In a biosafety cabinet the supply filter lies on a shelf above the work zone, and its gasket seals against that shelf. The shelf slopes down 10° toward the back and must be gas-tight to its neighbours.

Datum: mid-width, at the rear face of the front frame, measured along the slope.

- Side walls: 1,232 mm apart.
- Rear baffle: vertical, 445.5 mm back at the shelf's underside.
- Filter: 1,118 x 381 mm, centred 212.5 mm back, with a 20 mm sealing frame. Air leaves downward.
- Four M8 clamp rods pass through at 568 mm either side, 97.5 and 327.5 mm back. Brackets welded on underneath take their 400 N each, and bonded washers below them seal the rods.
- Two removable filter stops need blind M4 threads at 336 mm either side, 7.7 mm back, as the sash channel below them carries dirty air.
- Also welded on underneath: the sash channel, its rear wall 32.5 mm back, and a brace from under the filter's rear edge to the baffle.
- Gas decontamination and ethanol.
- 400 a year.

This shelf is first a sealing face. Its window is 1,078 x 341 mm, which leaves 20 mm of flat sheet under the filter's frame all round and opens the rest to the air. The corners have a 15 mm radius.

I use 1.5 mm stainless 304, which stands ethanol and needs no coating after welding. It is laser cut and bent once. The brackets carry the rods' pull. The filter presses back on the sheet with the same 1,600 N in all, but the sash channel, the brace and the brackets lie under its frame, so the sheet need not be thicker.

The sheet is 1,232 mm wide, to meet both walls. Its front edge butts on the frame. At the back, a 20 mm flange turns up along the baffle. As the shelf slopes 10° and the baffle is vertical, the bend is 100°, not 90°.

Four 9 mm holes clear the M8 rods. The washers seal these below the brackets, so the brackets' welds must be gas-tight too. Two 5.4 mm holes take blind press-in nuts, so the stops' screws open no path through the shelf.

The model, in build123d:

```python
"""Filter shelf, drawn in its place in the cabinet: y from the cabinet's back, z from its underside.

The cabinet's front leans back 10 degrees; n goes inward from it, square to it, and s up its slope.
The brief's datum is at n = 12.5, so its distances back are n - 12.5.
"""

from itertools import pairwise
from math import cos, radians, sin
from build123d import *

UP = Vector(0, 0, 1)
SIDES = (-1, 1)
CUT = Mode.SUBTRACT
FLIP = Rot(180, 0, 0)
INSIDE = 1232
FRONT_Y = -735
SLOPE = 10
T = 1.5
WALL = INSIDE / 2
BAFFLE_Y = -130
SHELF_S = 888
FRAME_N = 11
SUPPLY_FILTER = (1118, 381, 75)
FILTER_RIM = 20
FILTER_N = 225
LIFT_X = 568
LIFT_PITCH = 230
SIN, COS = sin(radians(SLOPE)), cos(radians(SLOPE))


def lean(n, s):
    """The cabinet's y and z of a place on the leaning front."""
    return FRONT_Y + s * SIN + n * COS, s * COS - n * SIN


def baffle_n(s):
    """How far behind the front the baffle stands."""
    return (BAFFLE_Y - FRONT_Y - s * SIN) / COS


def around(middle, size):
    return middle - size / 2, middle + size / 2


LEAN = Pos(0, FRONT_Y, 0) * Rot(-SLOPE, 0, 0)
RETAINERS = [Pos(x * (SUPPLY_FILTER[0] / 2 + 0.3), FILTER_N + n * (SUPPLY_FILTER[1] / 2 + 0.3), SHELF_S) * Rot(0, 0, turn)
             for x, n, turn in ((-0.6, -1, 180), (0.6, -1, 180), (-1, 0, 90), (1, 0, -90), (0, 1, 0))]  # the front two are screwed
RETAINER_SCREWS = [p * Pos(0, 14, T) for p in RETAINERS[:2]]
RETAINER_NUTS = [p * Pos(0, 0, -2 * T) * FLIP for p in RETAINER_SCREWS]  # blind, as the sash channel under them is dirty
LIFTS = [(side, n) for side in SIDES for n in around(FILTER_N, LIFT_PITCH)]
LIFT_RODS = [Pos(side * LIFT_X, n, SHELF_S) for side, n in LIFTS]


def holes(places, d, depth=5, frame=Pos()):
    with Locations([frame * place for place in places]):
        Hole(d / 2, depth)


def window(u, v, radius=3, mode=CUT):
    """A rounded rectangle between two limits each way, in a sketch."""
    with Locations((sum(u) / 2, sum(v) / 2)):
        RectangleRounded(max(u) - min(u), max(v) - min(v), radius, mode=mode)


def band(points, t, radii=None):
    """The section of a bent sheet: the points follow one face, with the metal on their left; radii are inside."""
    near = [Vector(p) for p in points]
    lefts = [UP.cross(b - a).normalized() for a, b in pairwise(near)]
    far = [p + (u + v) * (t / (1 + u.dot(v))) for p, u, v in zip(near, lefts[:1] + lefts, lefts + lefts[-1:])]
    bends = list(zip(radii or [t] * len(near), (u.cross(v).Z > 0 for u, v in pairwise(lefts))))
    with BuildSketch() as section:
        with BuildLine():
            FilletPolyline(near, radius=[r + t * left for r, left in bends])
            FilletPolyline(far, radius=[r + t * (not left) for r, left in bends])
            Line(near[0], far[0])
            Line(near[-1], far[-1])
        make_face()
    return section.sketch


def folded(points, t, half, radii=None):
    """A sheet bent to a section in y and z, reaching half to each side."""
    with BuildPart() as sheet:
        with BuildSketch(Plane.YZ):
            add(band(points, t, radii))
        extrude(amount=half, both=True)
    return sheet.part


corner = lean(baffle_n(SHELF_S - T), SHELF_S - T)
with BuildPart() as shelf:
    add(folded([lean(FRAME_N + T, SHELF_S - T), corner, (BAFFLE_Y, corner[1] + 20)], T, WALL))
    with BuildSketch(Plane(LEAN).offset(SHELF_S)):
        window(around(0, SUPPLY_FILTER[0] - 2 * FILTER_RIM), around(FILTER_N, SUPPLY_FILTER[1] - 2 * FILTER_RIM), 15, Mode.ADD)
    extrude(amount=-T, mode=CUT)
    holes(RETAINER_NUTS, 5.4, frame=LEAN)
    holes(LIFT_RODS, 9, frame=LEAN)

result = shelf.part
```
